Design the base on which a guided cart's electrics are built up and wired on the bench, then lowered into the cart as one unit.

Positions are from the middle between two cross bars, x along the cart and y across.

- Bay: x from -139 to 115, and 414 across y. On the way down, a tab at the front leaves only x from -113.
- It rests on two cross bars, each 30 wide and centred on its M5 threads, at x ±97, y ±188. Under it, between the bars, there are 5 mm to the floor sheet.
- Two motor drivers: M4 at x ±78, y -155 and -100. Their feet are 3 thick and the screws are M4 x 8.
- Top-hat rail: M4 x 6 at x ±70, y -15, through 1 mm.
- Control board on M3 standoffs with 6 mm studs: x ±79 at y 61 and 159, and x 27 at y 78 and 142.
- All devices together weigh about 3.5 kg and are fitted from above only.
- Dry, indoors. Quantity: 200 a year.

Devices go on from above only, and nuts would have to be held from below, so the plate itself must hold the threads. At 5 mm thick it takes the full 5 mm that the M4 screws reach beyond the drivers' feet and the rail. The standoffs' studs come 1 mm through and still clear the floor sheet by 4.

Aluminium 5052 keeps it to about 1.2 kg, so the wired unit stays near 5 kg and one person can lower it in. It needs no coating in a dry bay.

The outline is 224 x 400 with 6 mm corners, which leaves room to lower it past its neighbours. The four holes over the cross bars are 5.5 for M5 screws. A laser cuts the outline and the 5.5 holes, and marks the places of the twelve threads, whose cores are too narrow for a clean cut through 5 mm. These are drilled 3.3 for M4 and 2.5 for M3 and tapped, and the plate is deburred. The model shows the threads at their full 4 and 3.

The model, in CadQuery:

```python
"""Electrics plate."""

import cadquery as cq

CLEAR = {3: 3.4, 4: 4.5, 5: 5.5, 6: 6.6, 8: 9, 10: 11}  # clearance holes


def grid(us, vs):
    """Every pair of two rows of values."""
    return [(u, v) for u in us for v in vs]


def both(value):
    return (-value, value)


ALLOY_T = 5  # the plate's thickness
PLATE_SIZE = (224, 400)
BAR_W = 30
PLATE_SCREWS = grid(both((PLATE_SIZE[0] - BAR_W) / 2), both(188))
DRIVER_YS = (-155, -100)
DRIVER_SCREW_X = 78
RAIL_Y = -15
RAIL_SCREW_X = 70
BOARD_Y = 110
BOARD_HOLES = grid(both(79), both(49)) + [(27, y) for y in both(32)]

DRIVER_SCREWS = grid(both(DRIVER_SCREW_X), DRIVER_YS)
RAIL_SCREWS = [(x, RAIL_Y) for x in both(RAIL_SCREW_X)]

plate = (
    cq.Workplane("XY")
    .box(*PLATE_SIZE, ALLOY_T, centered=(True, True, False))
    .edges("|Z")
    .fillet(6)
    .faces(">Z")
    .workplane(origin=(0, 0, ALLOY_T))
    .pushPoints(PLATE_SCREWS)
    .hole(CLEAR[5])
    .pushPoints(DRIVER_SCREWS + RAIL_SCREWS)
    .hole(4)
    .pushPoints([(x, y + BOARD_Y) for x, y in BOARD_HOLES])
    .hole(3)
)

result = plate
```
